The carriage joins a robot's lift screw to its tool shaft and runs on a rail. Datum: screw axis, at the ball nut's flange seat; x runs forward.

- Ball nut: Ø18 body hanging down, flange 20 mm across flats, which face fore and aft, four M2.5 on Ø25 at x = ±6.25, y = ±10.83. It must float 0.4 mm before tightening.
- x = 42.5: tool shaft's bearing, outer ring Ø21, z = -1 to +4, with a 0.2 mm shim below. Its retainer, held by four M2 on Ø25.6 at 45°, must press on the ring.
- x = -25.5: guide block's face, 20 mm wide, M3 threads at y = ±7.5, z = -13.5 and -29.5.
- Two Ø10 × 10 bumpers stop it on the brake, whose top is at z = -12.5 at the lower end. One Ø10 × 5 bumper meets a bridge at z = +0.5, x = -17.5, after 1 mm of overrun.
- At the lower end the tool motor's top is at z = -4.4, and its rear face at x = 21.5. Bumpers give 2 mm.
- Behind the screw it runs in a channel 24 mm wide, from x = -12.2 back. At the lower end the lift motor's rear face is at x = -21, up to z = -24.5.

Load: 190 N up at the tool shaft; 14.5 N m on the guide in a crash. 400 yearly.

The tool shaft's 190 N, 42.5 mm from the screw, tips the carriage with 8.1 N m, and the space over the tool motor is shallow. That calls for steel: C45, milled from a sawn block.

The nose is 6 mm thick. Its underside at z = -2 stays 2.4 mm above the motor, more than the bumpers give. The bearing's seat leaves the outer ring 0.05 mm proud, so the retainer clamps it.

The nut passes freely through an 18.8 mm hole; the 2.9 mm screw holes in its flange give the float, 0.4 mm in all. A hollow in front of it lets the two long bumpers sit at z = -2.5. Behind it the tail steps down to z = -3.5 for the bridge.

A 4 mm leg lies on the guide block. Two lips 7.5 mm deep square it on the block and make it a channel. At the upper screws this section sees about 95 MPa when pressing and 170 MPa in the crash, a little over half of the 305 MPa yield of normalised C45 this thick. The screw heads are sunk 1.8 mm.

CAD program (build123d, mm):

```python
"""Lift carriage. Origin on the screw axis, 157.5 below the ball nut's flange seat; x runs to the rear, against the brief's."""

import math
from collections import namedtuple
from build123d import *

SLOT_PLAY = 0.1  # across the slot for the guide block, which is pushed against one flank as it is tightened
SHIM = 0.2  # under the shaft bearing's outer ring, picked from 0.1 to 0.5
LEAD_IN = 0.3  # chamfer on bores
PITCH = {2: 0.4, 2.5: 0.45, 3: 0.5, 4: 0.7, 5: 0.8, 6: 0.75, 8: 0.5}
CLEAR = {2: 2.4, 2.5: 2.9, 3: 3.4, 4: 4.5, 5: 5.5}
Holes = namedtuple("Holes", "at d depth thread sink", defaults=(0, None))


def polar(radius, angle, x=0):
    return x + radius * math.cos(math.radians(angle)), radius * math.sin(math.radians(angle))


def bolt_circle(diameter, count, first=0, x=0):
    return [polar(diameter / 2, first + 360 * k / count, x) for k in range(count)]


def facing(point, way):
    return Plane(point, z_dir=way).location


def from_above(points, z):
    return [Location((x, y, z)) for x, y in points]


def tapped(at, d, depth, through=False):
    return Holes(at, d, depth if through else depth + 3 * PITCH[d], depth)


LINK_2 = 109
STROKE = 100
OVERRUN = 1
ORING_LEAD, ORING_LEAD_ANGLE = 0.8, 30  # for sealed bores, of which this part has none
TOOL_X, SCREW_X = -LINK_2, -66.5
COVER_W = 62
DECK_Z = 12.5
END_CAP_END = 17
STACK_Z = 4.5
STACK_END = 10.5
TURNED_OVER = Location((0, 0, STACK_Z + STACK_END), (0, 180, 0))
Motor = namedtuple("Motor", "face pilot pilot_h nose bearing_d bearing_h lip resolver_z upright")
LIFT_MOTOR = Motor(-2.5, 21, 0.8, 0.1, 21, 5, 18, 17.7, TURNED_OVER)  # only its face counts here: the brake stands on it
LIFT_MOTOR_Z = DECK_Z + END_CAP_END  # it stands on its end cap
BRAKE_Z = LIFT_MOTOR_Z - LIFT_MOTOR.face
BRAKE_H = 12
RAIL_X = -31
GUIDE_X = RAIL_X - 10
GUIDE_W = 20
GUIDE_Z = 136
GUIDE_PITCH_Y = 15
GUIDE_PITCH_Z = 16
BRIDGE_Z = 158
GUIDE_BOLTS = [(i * GUIDE_PITCH_Y / 2, GUIDE_Z + j * GUIDE_PITCH_Z / 2) for i in (-1, 1) for j in (-1, 1)]
TOP_BEARING_D = 21
TOP_BEARING_Z = 156.5
TOP_BEARING_END = 161.5
TOP_LIP = 17.5
NIP = 0.05  # its shim is picked so that the outer ring stands so far proud, and the retainer is drawn down on it
NOSE_X, NOSE_R, NOSE_Z, NOSE_TOP = TOOL_X - SCREW_X, 15.5, 155.5, TOP_BEARING_END - NIP
BALL_NUT_D = 18
BALL_NUT_FLATS = 20
BALL_NUT_SEAT = 157.5
BALL_NUT_BOLTS, BALL_NUT_FLOAT = [polar(12.5, a) for a in (60, 120, 240, 300)], 0.4  # no pilot: the nut finds the screw's axis before it is tightened
CARRIAGE_X, CARRIAGE_Z, HOLLOW_W, HOLLOW_GATE_W, HOLLOW_CORNER, NUT_WAY_D = -20.5, 147.5, 24, 10, 4.2, BALL_NUT_D + 2 * BALL_NUT_FLOAT
TAIL_X, TAIL_TOP, TAIL_TAPER_X, TAIL_NECK_X, TAIL_R = BALL_NUT_FLATS / 2 + BALL_NUT_FLOAT, 154, 5, 9.5, 8.2  # the tail steps down under the bridge, and narrows into the channel
LEG_FACE, LEG_T, LEG_W, LEG_Z, LEG_LIP = GUIDE_X - SCREW_X, 4, 23, 124, 7.5  # two deep lips square the leg on the block, and make a channel of it
RETAINER_BOLTS = bolt_circle(25.6, 4, 45)
BUTTON_SINK = 1.8
LIFT_BUFFER_H = 10
TOP_BUFFER_H = 5
TOP_BUFFER_X = 17.5
TOP_BUFFER_ROOM = 13
LIFT_BUFFER_Z = BRAKE_Z + BRAKE_H + LIFT_BUFFER_H + OVERRUN + STROKE  # two land on the brake's body
TOP_BUFFER_Z = BRIDGE_Z - OVERRUN - TOP_BUFFER_H  # one meets the bridge behind the screw
LIFT_BUFFER_TAPS = tapped(from_above([(-15.4, s * 5.8) for s in (-1, 1)], NOSE_TOP), 3, NOSE_TOP - LIFT_BUFFER_Z, True)
TOP_BUFFER_TAP = tapped(from_above([(TOP_BUFFER_X, 0)], TOP_BUFFER_Z), 3, TOP_BUFFER_Z - CARRIAGE_Z, True)
BALL_NUT_TAPS = tapped(from_above(BALL_NUT_BOLTS, BALL_NUT_SEAT), 2.5, 4.5)
RETAINER_TAPS = tapped(from_above([(x + NOSE_X, y) for x, y in RETAINER_BOLTS], NOSE_TOP), 2, NOSE_TOP - NOSE_Z, True)
LEG_HOLES = Holes([facing((LEG_FACE - LEG_T, y, z), (-1, 0, 0)) for y, z in GUIDE_BOLTS], CLEAR[3], LEG_T, sink=(6, BUTTON_SINK))


def contour(start, steps, inside=False, least=0, nose=LEAD_IN, sealed=False):
    """(radius, z) along one side of a round piece, with a lead-in at its ends and on every step of the least width or more."""
    sign, points, z0 = -1 if inside else 1, [], start
    for k, (d, z1) in enumerate(steps):
        before = sign * (d - steps[k - 1][0]) / 2 if k else d
        after = sign * (d - steps[k + 1][0]) / 2 if k + 1 < len(steps) else d
        c0, c1 = (min(drop, LEAD_IN) if drop >= least else 0 for drop in (before, after))
        points += [(d / 2 - sign * c0, z0), (d / 2, z0 + LEAD_IN * (c0 > 0)), (d / 2, z1 - LEAD_IN * (c1 > 0)), (d / 2 - sign * c1, z1)]
        z0 = z1
    points[:2] = [(steps[0][0] / 2 - sign * nose, start), (steps[0][0] / 2, start + nose)]
    if sealed:
        d, end = steps[-1]
        points[-2:] = [(d / 2, end - ORING_LEAD), (d / 2 + ORING_LEAD * math.tan(math.radians(ORING_LEAD_ANGLE)), end)]
    return [p for k, p in enumerate(points) if not k or math.dist(p, points[k - 1]) > 1e-6]


def bore(start, steps, x=0, blind=None, sealed=False):
    """Cuts a stepped bore, with lead-ins where a step leaves the chamfer mill 2 mm; blind names an end without a lead-in, "below" or "above"."""
    wall = contour(start, steps, True, 2, sealed=sealed)
    if blind == "below":
        wall[:2] = [(steps[0][0] / 2, start)]
    if blind == "above":
        wall[-2:] = [(steps[-1][0] / 2, steps[-1][1])]
    with BuildSketch(Plane.XZ) as sketch:
        Polygon(*[(x + r, z) for r, z in wall], (x, steps[-1][1]), (x, start), align=None)
    revolve(sketch.sketch, Axis((x, 0, 0), (0, 0, 1)), mode=Mode.SUBTRACT)


def disc(d, z0, z1, x=0, mode=Mode.ADD):
    with Locations((x, 0, (z0 + z1) / 2)):
        Cylinder(d / 2, abs(z1 - z0), mode=mode)


def drill(*patterns):
    """Cuts hole patterns; a thread stands at its major diameter, over its core hole."""
    for holes in patterns:
        cuts = [(holes.d - PITCH[holes.d], holes.depth), (holes.d, holes.thread)] if holes.thread else [(holes.d, holes.depth)]
        with Locations(*holes.at):
            for d, depth in cuts + [holes.sink] * bool(holes.sink):
                Cylinder(d / 2, depth, align=(Align.CENTER, Align.CENTER, Align.MAX), mode=Mode.SUBTRACT)


def carriage_plan():
    side = [(NOSE_X, NOSE_R), (TAIL_TAPER_X, NOSE_R), (TAIL_NECK_X, LEG_W / 2), (LEG_FACE + LEG_LIP, LEG_W / 2)]
    with BuildSketch() as sketch:
        with BuildLine():
            Polyline(*[(x, -y) for x, y in side], *side[::-1])
            ThreePointArc((NOSE_X, NOSE_R), (NOSE_X - NOSE_R, 0), (NOSE_X, -NOSE_R))
        make_face()
        fillet([v for v in sketch.vertices() if abs(v.X - TAIL_NECK_X) < 0.01], TAIL_R)
    return sketch.sketch


def rounded_pocket(x0, x1, width, radius):
    with BuildSketch() as sketch:
        with Locations(((x0 + x1) / 2, 0)):
            RectangleRounded(x1 - x0, width, radius)
    return sketch.sketch


def hollow_plans():
    """The room for the two lower buffers, and its gate to the ball nut's way."""
    return [rounded_pocket(CARRIAGE_X - HOLLOW_CORNER, end, width, HOLLOW_CORNER) for end, width in ((-NUT_WAY_D / 2, HOLLOW_W), (0, HOLLOW_GATE_W))]


def rise(plan, z0, z1, mode=Mode.ADD):
    extrude(Pos(0, 0, z0) * plan, z1 - z0, dir=(0, 0, 1), mode=mode)


NOSE_BORES = [(TOP_LIP, TOP_BEARING_Z - SHIM), (TOP_BEARING_D, NOSE_TOP)]

with BuildPart() as part:
    rise(carriage_plan(), LEG_Z, NOSE_TOP)
    with Locations((LEG_FACE - LEG_T, 0, CARRIAGE_Z), (CARRIAGE_X, 0, NOSE_Z)):
        Box(LINK_2, COVER_W, STROKE, align=(Align.MAX, Align.CENTER, Align.MAX), mode=Mode.SUBTRACT)
    with Locations((-TAIL_X, 0, BALL_NUT_SEAT), (TAIL_X, 0, TAIL_TOP)):
        Box(LINK_2, COVER_W, STROKE, align=(Align.MIN, Align.CENTER, Align.MIN), mode=Mode.SUBTRACT)
    with Locations((LEG_FACE, 0, LEG_Z)):
        Box(LEG_LIP, GUIDE_W + SLOT_PLAY, STROKE, align=(Align.MIN, Align.CENTER, Align.MIN), mode=Mode.SUBTRACT)
    for plan in hollow_plans():
        rise(plan, CARRIAGE_Z, LIFT_BUFFER_Z, Mode.SUBTRACT)
    bore(CARRIAGE_Z, [(NUT_WAY_D, BALL_NUT_SEAT)], blind="below")
    disc(TOP_BUFFER_ROOM, TOP_BUFFER_Z, TAIL_TOP, TOP_BUFFER_X, Mode.SUBTRACT)
    bore(NOSE_Z, NOSE_BORES, NOSE_X)
    drill(BALL_NUT_TAPS, RETAINER_TAPS, LIFT_BUFFER_TAPS, TOP_BUFFER_TAP, LEG_HOLES)

result = part.part
```
